- Sits on top of a server lifter's mast. The upper chain idler hangs from it, and a safety belt reel stands on it.
- Datum: mast centreline (x), mast front face (y, backwards), mast top (z).
- Mast: 67 × 80 mm, with a bore 56 mm wide from y = 5 to 45.6 and two M6 screw ports at x = ±24, y = 53.
- Idler: axis at y = 34, z = −21. The chain on it reaches 30 mm from the axis and is 13.5 mm wide.
- Idler cheeks: 5 mm thick, centred at x = ±11.8, from y = 6 to 45, welded underneath.
- Belt roll: 48 mm wide, 50 mm across when full, axis at y = 9, z = 31. The belt drops down in front of the mast.
- Cover cap: two M4 screws from behind, at x = ±29.
- Load: 3.2 kN down on the idler. If the chain breaks, the belt instead holds 1.6 kN, plus the jerk of the catch, 17 mm in front of the mast.
- 500 a year.

The chain pulls the idler down into the open bore, so this plate has to bridge it. I use 8 mm S355, laser cut, 73 × 97 mm.

Each cheek brings 1.59 kN, 16 mm inside the mast's wall. Taken as a cantilever 18 mm wide, the plate sees about 130 MPa. If the belt catches, 1.6 kN hangs 17 mm in front of the mast, and the two 11.5 mm arms beside the front opening see about 110 MPa before the jerk. S355 yields at 355 MPa, so the arms start to bend at 3.2 times that load, or 5.1 kN. I don't know yet how hard the catch pulls. Before the plate is released, the belt has to catch a dropped full load near the top of the mast, where it is shortest and gives least.

The full belt roll hangs to 6 mm above the mast, lower than the plate's top. The front is therefore open, 50 mm wide back to y = 27, and the belt drops through the same gap. The chain also rises through the plate, in a slot 17 mm wide that ends at y = 62.

The two 6.6 mm holes match the mast's ports, and the reel shares those screws. The cap's M4 threads go into the back edge. Holes and threads are made after welding.

The model, in CadQuery:

```python
"""Head plate."""

import cadquery as cq

MAST_D = 80
PORT_X = 24
PORT_Y = 53
HEAD_W, HEAD_FRONT, HEAD_T = 73, -17, 8  # head plate under the cap
CAP_SCREW_X = 29
IDLER_W = 18
IDLER_Y = 34
BELT_W = 48
REEL_Y = 9
ROLL_GAP = REEL_Y + 18  # head plate and reel are open to here; the full roll, 50 across, has 2 free all round
SIDES = (-1, 1)


def rounded_plate(w, length, r, y):
    """A plate centred on (0, y), with its upright edges rounded."""
    return (
        cq.Workplane("XY", origin=(0, y, 0))
        .box(w, length, HEAD_T, centered=(True, True, False))
        .edges("|Z")
        .fillet(r)
    )


def head_plate(w, back):
    """Head plate: open in front for the roll, and in the middle for the chain."""
    body = rounded_plate(w, back - HEAD_FRONT, 3, (back + HEAD_FRONT) / 2)
    roll = rounded_plate(BELT_W + 2, 2 * (ROLL_GAP - HEAD_FRONT), 4, HEAD_FRONT)
    chain = rounded_plate(IDLER_W - 1, 56, 4, IDLER_Y)
    ports = (
        cq.Workplane("XY")
        .pushPoints([(s * PORT_X, PORT_Y) for s in SIDES])
        .circle(6.6 / 2)
        .extrude(HEAD_T)
    )
    return body.cut(roll).cut(chain).cut(ports)


cap_screws = (
    cq.Workplane("XZ", origin=(0, MAST_D, HEAD_T / 2))
    .pushPoints([(s * CAP_SCREW_X, 0) for s in SIDES])
    .circle(2)
    .extrude(8)
)

result = head_plate(HEAD_W, MAST_D).cut(cap_screws)
```
